Two parallel links keep a mower's cutter unit level while it moves 30 mm up and down, and this is one of them. From its fixed pivot, the moving pivot lies 58.1 mm to the rear, 15 mm higher at the top setting and 15 mm lower at the bottom one. At both ends the link joins a pair of upright cheeks whose outer faces are 39.3 mm apart, by a 5.94 mm steel pin that has 48.3 mm between head and clip. The second link runs 30 mm above or below. When a stump catches the cutter's shield, up to 340 N pulls along one link. It works inside the dry hull; 80,000 are made a year.

The two end positions fix the length: √(58.1² + 15²) = 60 mm between pivots.

An H shape puts a leg outside each cheek, and a 3.5 mm web ties the legs together so that the cutter can't twist. The web keeps 15 mm from each pivot, clear of the cheeks. The legs are 4 mm thick and stand 22 mm from the middle. That leaves 0.35 mm beside each cheek and fills 48 mm of the pin's 48.3.

Each leg takes half of 340 N. An eye 12.6 mm high round a 6.1 mm hole leaves 26 mm² of section, so the stress is about 7 MPa, low for PA6-GF30. The arm is injection moulded, and pins on a slide form both eyes in line through the two legs.

CAD program (CadQuery, mm):

```python
"""Lift arm. Two legs and a web, from the fixed pivot along -x."""

import cadquery as cq

WALL = 3.5  # thickness of the web
PIN_D = 6
ARM_L = 60
ARM_Y = 22
ARM_T = 4
EYE_R = 6.3


def leg(y):
    """A long bar at y, thickest at z = 0 and drafted to both sides."""
    return (
        cq.Workplane("XY", origin=(0, y, -8))
        .rect(3 * ARM_L - 2 * 0.14, ARM_T - 2 * 0.14)
        .workplane(offset=8)
        .rect(3 * ARM_L, ARM_T)
        .workplane(offset=8)
        .rect(3 * ARM_L - 2 * 0.14, ARM_T - 2 * 0.14)
        .loft(ruled=True)
    )


web = cq.Workplane("XY").box(ARM_L - 30, 2 * ARM_Y, WALL).translate((-ARM_L / 2, 0, 0))

pin_holes = (
    cq.Workplane("XZ")
    .pushPoints([(0, 0), (-ARM_L, 0)])
    .circle((PIN_D + 0.1) / 2)
    .extrude(40, both=True)
)

arm = (
    cq.Workplane("XZ")
    .center(-ARM_L / 2, 0)
    .slot2D(ARM_L + 2 * EYE_R, 2 * EYE_R)
    .extrude(ARM_Y + ARM_T, both=True)
    .intersect(leg(ARM_Y).union(leg(-ARM_Y)))
    .union(web)
    .cut(pin_holes)
)

result = arm
```
